Both legs of a 180 mm toy robot swing on this part, about 5 degrees each way, once or twice a second. All positions are from the toy's middle, the same on both sides. The gearbox holds it without play from 4.6 to 10.8 mm, in bosses 6.8 mm across that are bored to suit. The legs' plastic bearings run from 12.6 to 23.0 mm, where a round well, 7.4 mm wide, opens to the outside. The legs must turn freely, stay on, and be fitted from outside. A hand leaning on the toy can press each leg upward with 68 N, 29.5 mm from the middle. Between the bosses, gear teeth come within 2.4 mm of the axis. Assembly enters the bores blind. The toy is used indoors, and 100,000 are made a year.

One straight rod through the gearbox carries both legs, so their bending balances in steel, and the plastic bosses take only the upward push. The bending grows until the bosses have taken that push, on average at their middle, 7.7 mm out, and is the same all the way between them: 68 x (29.5 - 7.7) = 1,480 N mm.

I take 4 mm. That gives 1,480/6.28 = 236 N/mm2, which drawn cold-heading steel should bear, and passes the gear by 0.35 mm, measured over the knurl. A 3 mm rod would see 1,480/2.65 = 558 N/mm2 and bend. Each end also needs a thread for the screw that keeps the leg on. M2.5 leaves 0.75 mm of wall in 4 mm, and only 0.25 mm in 3 mm.

The length is 46.2 mm, so each end stands 0.1 mm above the floor of the well. The screw's head then seats on steel and leaves the leg free. The holes are 7 mm deep, enough for a screw 5 mm long.

Blanks are cut from wire and pointed in the header, with 0.3 mm chamfers that find the bores. Then the knurl is rolled. Drilling and tapping follow.

If the axle were smooth, only the tight bores would keep it from turning in the gearbox while the screws are driven. So it has a straight knurl of 24 ridges, 0.05 mm high, to 8.9 mm on each side of the middle. They cut into the bosses as the axle is pressed through, and end well short of the legs' bearings.

The model, in CadQuery:

```python
"""Hip axle."""

import cadquery as cq

LEAD_IN = 0.3
HIP_AXLE_D = 4
HIP_THREAD = (2.5, 7)
HIP_AXLE_END = 23.1
HIP_KNURL = (24, 0.05, 8.9)  # straight ridges, their height over the axle, their reach from its middle; they grip the gearbox


def rod(length, d, lead=LEAD_IN):
    return cq.Workplane("XY").cylinder(length, d / 2).edges("%CIRCLE").chamfer(lead)


d, deep = HIP_THREAD
ridges, height, reach = HIP_KNURL
ridge = (
    cq.Workplane("XY")
    .polyline([(height, 0), (-2 * height, 3 * height), (-2 * height, -3 * height)])
    .close()
    .extrude(reach, both=True)
    .val()
)
knurl = (
    cq.Workplane("XY")
    .polarArray(HIP_AXLE_D / 2, 0, 360, ridges)
    .eachpoint(lambda loc: ridge.moved(loc))
)

result = (
    rod(2 * HIP_AXLE_END, HIP_AXLE_D)
    .union(knurl)
    .faces(">Z").workplane(origin=(0, 0, 0)).hole(d, deep)
    .faces("<Z").workplane(origin=(0, 0, 0)).hole(d, deep)
)
```
